One tube brings 6 bar air to four ejector cartridges inside a gripper's chamber, where the vacuum reaches 750 mbar. This part shares it out and keeps all five in place. Heights count from the gripper body's underside, x from the middle.

It bears on the flat end of the ejector housing, which is 100 wide from height 12 to 38 and has M4 threads at x ±45, heights 16 and 34. From that face stand the cartridges' stems, 11.9 across and 14 long, at x ±11 and ±33, height 25. The supply tube's end, of the same size, stands at x 12, height 47.5. Each carries a 9.5 x 1.5 O-ring in a 9.6 groove, 2.5 from its tip.

The part enters the chamber first and must ride over floor ribs 8.5 high. The room is 107 wide up to height 44, then 69 wide up to 57.5, and 36 long. 420 Nl/min pass through. 200 a year.

Five sockets have to be joined without any outside pipe. Two cross drillings do it: one from the side at stem height, the other from below up to the tube's socket. Each mouth is closed by an R1/8 taper plug.

The block is 6061-T6, milled and 32 thick. It is 100 wide, with a 20 wide ridge only where the tube enters, so the chamber stays open beside it. The sockets are reamed to 12 and 15 deep, with a 30° lead-in; the O-rings are squeezed to (12 - 9.6) / 2 = 1.2, or 20 %.

With 6 bar inside and vacuum outside, each socket pushes with 113 mm² x 0.675 = 76 N. Five make about 382 N. The tube's socket sits high, so the upper two of the four M4 screws take most of it, up to about 150 N each, which is light work.

Its underside lies at 10, just 1.5 above the ribs, and a 30° ramp at the nose lifts it over them on the way in.

CAD program (CadQuery, mm):

```python
"""Air manifold. It bears on the housing at z = 0, and its nose lies at z = -32; heights run along Y. It shares out the air and keeps cartridges and tube in."""

from math import radians, tan
import cadquery as cq

LEAD = 0.4  # lead-in chamfer of holes, bores and spigots
CARBIDE_POINT, HSS_POINT = 140, 118  # drill points
SEAL_LEAD, SEAL_LEAD_ANGLE = 0.5, 30  # lead-in of the bores that an O-ring enters
HEIGHT = 60
WALL = 2.5
RIB_H = 8.5
SPIGOT_PLAY = 1.5
SPIGOT_Z, SPIGOT_TOP_Z = RIB_H + SPIGOT_PLAY, HEIGHT - WALL - SPIGOT_PLAY
AIR_X = 12
G18_D = 9.728
G18_CORE = 8.8
CROSS_Z, CROSS_D = 47.5, 7  # height of the tube's socket, and bore of the passages behind all sockets
HOUSING_W, HOUSING_H, HOUSING_Z = 100, 26, 12  # its underside is one flat face, which slides in over the ribs
HOUSING_TOP_Z, NOZZLE_Z = HOUSING_Z + HOUSING_H, HOUSING_Z + HOUSING_H / 2
CARTRIDGES = 4
CARTRIDGE_PITCH = 22
NOZZLE_X = [(line - (CARTRIDGES - 1) / 2) * CARTRIDGE_PITCH for line in range(CARTRIDGES)]
REAM_STOCK, REAM_SHORT = 0.2, 0.5  # a reamed seat ends in a short step of its drilled size
FLANK_X, PLATE_R = 47, 2  # corners beyond FLANK_X, and the ridge's top ones, are rounded to PLATE_R
MANIFOLD_T, MANIFOLD_Z, RIDGE_W, RIDGE_R = 32, SPIGOT_Z, 20, 6.5  # it reaches lower than the housing and leads it over the ribs
RAMP_H, RAMP_ANGLE = 2.5, 30  # at its nose
MANIFOLD_SCREWS = [(side * 45, NOZZLE_Z + rise) for side in (-1, 1) for rise in (-9, 9)]
SOCKET_D = 12
SOCKET_DEEP = 15
GALLERY_AT, GALLERY_THREAD, GALLERY_PAST = 21.5, 10, 2  # two cross drillings, closed by R1/8 plugs, link the sockets
GALLERY_L, RISER_L = HOUSING_W / 2 + NOZZLE_X[-1] + GALLERY_PAST, CROSS_Z - MANIFOLD_Z + GALLERY_PAST
SOCKETS = [(x, NOZZLE_Z) for x in NOZZLE_X] + [(AIR_X, CROSS_Z)]
M4 = (4, 0.7, 3.3, 4.5)


def point_length(d, point):
    return d / 2 / tan(radians(point / 2))


def hole_form(*steps, point=CARBIDE_POINT, lead=LEAD, lead_angle=45):
    """A hole down from z = 0 through (diameter, depth) steps, with a chamfered mouth and the drill's point."""
    mouth, (last_d, last_deep) = steps[0][0] / 2, steps[-1]
    corners, top = [(0, 0), (mouth + lead, 0)], lead / tan(radians(lead_angle))
    for d, deep in steps:
        corners += [(d / 2, -top), (d / 2, -deep)]
        top = deep
    corners.append((0, -last_deep - point_length(last_d, point)))
    return cq.Workplane("XZ").polyline(corners).close().revolve(360, (0, 0, 0), (0, 1, 0))


def socket_form(d, deep, passage):
    """A reamed, flat-bottomed seat for an O-ring, and the (diameter, depth) passage behind it."""
    return hole_form((d, deep - REAM_SHORT), (d - REAM_STOCK, deep), passage, lead=SEAL_LEAD, lead_angle=SEAL_LEAD_ANGLE)


def manifold_body():
    flank, left, right = HOUSING_W / 2, AIR_X - RIDGE_W / 2, AIR_X + RIDGE_W / 2
    return (
        cq.Workplane("XY")
        .polyline([
            (-flank, MANIFOLD_Z), (flank, MANIFOLD_Z), (flank, HOUSING_TOP_Z), (right, HOUSING_TOP_Z),
            (right, SPIGOT_TOP_Z), (left, SPIGOT_TOP_Z), (left, HOUSING_TOP_Z), (-flank, HOUSING_TOP_Z),
        ])
        .close()
        .extrude(-MANIFOLD_T)
        .edges("|Z")
        .filter(lambda e: abs(e.Center().x) < FLANK_X and e.Center().y < CROSS_Z)
        .fillet(RIDGE_R)
        .edges("|Z")
        .filter(lambda e: abs(e.Center().x) > FLANK_X or e.Center().y > CROSS_Z)
        .fillet(PLATE_R)
    )


ramp_l = RAMP_H / tan(radians(RAMP_ANGLE))
ramp = (
    cq.Workplane("YZ")
    .polyline([(MANIFOLD_Z, -MANIFOLD_T), (MANIFOLD_Z + RAMP_H, -MANIFOLD_T), (MANIFOLD_Z, ramp_l - MANIFOLD_T)])
    .close()
    .extrude(HOUSING_W, both=True)
)
manifold = manifold_body().cut(ramp)

socket = socket_form(SOCKET_D, SOCKET_DEEP, (CROSS_D, GALLERY_AT))
for x, y in SOCKETS:
    manifold = manifold.cut(socket.translate((x, y, 0)))

screws = cq.Workplane("XY").pushPoints(MANIFOLD_SCREWS).circle(M4[3] / 2).extrude(-MANIFOLD_T)
manifold = manifold.cut(screws)

# The gallery enters the manifold's side, and the riser its underside.
gallery = (
    hole_form((G18_D, GALLERY_THREAD), (G18_CORE, GALLERY_L), point=HSS_POINT)
    .rotate((0, 0, 0), (0, 1, 0), 90)
    .translate((HOUSING_W / 2, NOZZLE_Z, -GALLERY_AT))
)
riser = (
    hole_form((G18_D, GALLERY_THREAD), (G18_CORE, RISER_L), point=HSS_POINT)
    .rotate((0, 0, 0), (1, 0, 0), 90)
    .translate((AIR_X, MANIFOLD_Z, -GALLERY_AT))
)

result = manifold.cut(gallery).cut(riser)
```
